The fertiliser hopper on our drone needs a lid that a pilot in gloves can open with one hand and that stays shut in flight.

Measure from the top of the hopper's mouth. The mouth is 211 mm long and 328 mm wide, with its corners cut at 45°, by 29 mm at the back and 54 mm at the front. Its rim is 16 mm wide. In the middle of front and back a barb, 30 mm wide, stands out 5.5 mm from the mouth's side; its flat underside lies 9.5 mm below the top. Round the mouth the hopper's shoulder lies 17 mm below the top; in front it falls away at 40° to an edge 47 mm ahead of the mouth and 46 mm below its top.

A hollow rubber seal, 9 mm wide and 6 mm high, is glued inside the lid and runs on the rim. It should be squeezed to 4.5 mm, which takes about 45 N. No loose parts, please: they end up in the spreader. Sun, rain and fertiliser dust, all season. 500 a year.

With no loose parts allowed, the lid has to be its own spring. It is moulded in ASA, which lasts in the sun, as a cap 22 mm deep with 2.5 mm walls and 1.5 mm of play round the mouth.

Front and back have a window, 124 × 8 mm. Under each window a band 5.5 mm high remains, which snaps below the barb and holds the lid down against the seal. To let go, the front band must bow out by 4 mm. With 88 mm of it free to bend, the strain is 24 × 4 × 1.25 / 88² = 1.5 %, about half of what makes ASA yield; a season's openings are to be tested.

A 36 mm wide tab on the front band reaches out 55 mm and ends in a 6 mm lip for a gloved finger. That leaves 25 mm between the lip and the hopper's slope, about what a gloved finger needs; a tab of 34 mm would leave only 12 mm. The stiffening flange round the rim stops short of both bands, so that they can move.

Two hollows, 7 mm deep, stiffen the top. Each window needs a slide in the mould.

The part in build123d (millimetres):

```python
"""Hopper lid, in the drone's coordinates: +x is forward, and the top of the hopper's mouth is at z = 737."""

import math
from build123d import *

BOTH = (1, -1)
DRAFT = 2
LID_WALL = 2.5
LID_Z = 722
LID_TOP = 744
LID_R = 5
LID_FLANGE = 5
LID_SIDES = [(180, (-66, 0)), (135, (-35, 168)), (90, (0, 168)), (45, (97, 168)), (0, (153, 0))]  # bearing, a point
LID_PANEL = [(-38, 20), (126, 20), (126, 98), (87, 137), (-20, 137), (-38, 119)]
LID_RIB, LID_PANEL_DEPTH = [(-14, 54), (106, 54), (106, 74), (78, 104), (-4, 104), (-14, 94)], 7
CATCH_Z = 731.5
CATCH_WINDOW = (124, 8)
LID_TAB = (55, 36, 6)  # reach, width, lip; the reach leaves a gloved finger 25 mm over the hopper's slope


def polar(r, angle):
    return r * math.cos(math.radians(angle)), r * math.sin(math.radians(angle))


def block(xs, ys, zs):
    return Solid.make_box(*(abs(b - a) for a, b in (xs, ys, zs)), Plane((min(xs), min(ys), min(zs))))


def outline(points, radius=0):
    area = sum(a[0] * b[1] - a[1] * b[0] for a, b in zip(points, [*points[1:], points[0]]))
    with BuildSketch() as sketch:
        Polygon(*(points if area > 0 else points[::-1]), align=None)
        if radius:
            fillet(sketch.vertices(), radius)
    return sketch.sketch


def faceted(facets, radius, inset=0):
    """A body bounded by facets, with all its edges rounded. inset gives the room inside a wall."""
    with BuildPart() as part:
        Box(2000, 2000, 2000)
        for bearing, lean, (x, y, z) in facets:
            for side in BOTH if bearing % 180 else (1,):
                out = Vector(*polar(math.cos(math.radians(lean)), side * bearing), math.sin(math.radians(lean)))
                split(bisect_by=Plane(Vector(x, side * y, z) - out * radius, z_dir=out), keep=Keep.BOTTOM)
        offset(amount=radius - inset, kind=Kind.ARC)
    return part.part


def lid_facets(inset, top, bottom):
    sides = [(bearing, DRAFT, (x - polar(inset, bearing)[0], y - polar(inset, bearing)[1], LID_Z)) for bearing, (x, y) in LID_SIDES]
    return [*sides, (0, 90, (0, 0, top)), (0, -90, (0, 0, bottom))]


def mouth_outline(inset):
    """The lid's eight sides, drawn in by inset."""
    with BuildSketch() as sketch:
        Rectangle(600, 600)
        for bearing, (x, y) in LID_SIDES:
            for s in BOTH:
                with Locations(Pos(x, s * y) * Rot(Z=s * bearing) * Pos(X=-inset)):
                    Rectangle(900, 1800, align=(Align.MIN, Align.CENTER), mode=Mode.SUBTRACT)
        fillet(sketch.vertices(), 12)
    return sketch.sketch


def catches():
    """The lid's outer face at its two catches: x outward."""
    lean = (CATCH_Z - LID_Z) * math.tan(math.radians(DRAFT))
    return [Pos(x, 0, CATCH_Z) * Rot(Z=bearing) * Pos(X=-lean) for bearing, (x, y) in (LID_SIDES[0], LID_SIDES[-1])]


def lid_skin(inset=0):
    with BuildPart() as part:
        add(faceted(lid_facets(0, LID_TOP, 690), LID_R, inset))
        floor, slope = LID_TOP - LID_PANEL_DEPTH - inset, 20
        shift = inset * math.tan(math.radians(45 - slope / 2))
        for s in BOTH:
            with BuildPart(mode=Mode.SUBTRACT):
                with BuildSketch(Plane.XY.offset(floor + 12)):
                    add(outline([(x, s * y) for x, y in LID_PANEL]))
                    offset(amount=shift + 2, kind=Kind.INTERSECTION)
                extrude(amount=-12, taper=slope)
                with BuildSketch(Plane.XY.offset(floor)):
                    add(outline([(x, s * y) for x, y in LID_RIB]))
                    offset(amount=-shift - 1, kind=Kind.INTERSECTION)
                extrude(amount=13, taper=slope, mode=Mode.SUBTRACT)
    return part.part


def catch_windows(reach=4):
    (w, h) = CATCH_WINDOW
    return [place * block((-LID_WALL - 0.4, reach), (-w / 2, w / 2), (-h / 2, h / 2)) for place in catches()]


front, (reach, width, lip) = LID_SIDES[-1][1][0], LID_TAB
with BuildPart() as part:
    add(lid_skin())
    split(bisect_by=Plane.XY.offset(LID_Z))
    with BuildSketch(Plane.XY.offset(LID_Z)):  # the flange leaves the two bands free
        add(mouth_outline(-LID_FLANGE))
        Rectangle(600, CATCH_WINDOW[0], mode=Mode.SUBTRACT)
        with Locations((front - 1, 0)):
            Rectangle(reach + 1, width, align=(Align.MIN, Align.CENTER))
    extrude(amount=LID_WALL)
    with BuildSketch(Plane((front + reach, 0, LID_Z))):  # a finger hooked behind this lip draws the band off its barb, with 15 N
        Rectangle(LID_WALL, width, align=(Align.MAX, Align.CENTER))
    extrude(amount=-lip, taper=1)
    add(lid_skin(LID_WALL), mode=Mode.SUBTRACT)
    add(catch_windows(), mode=Mode.SUBTRACT)

result = part.part
```
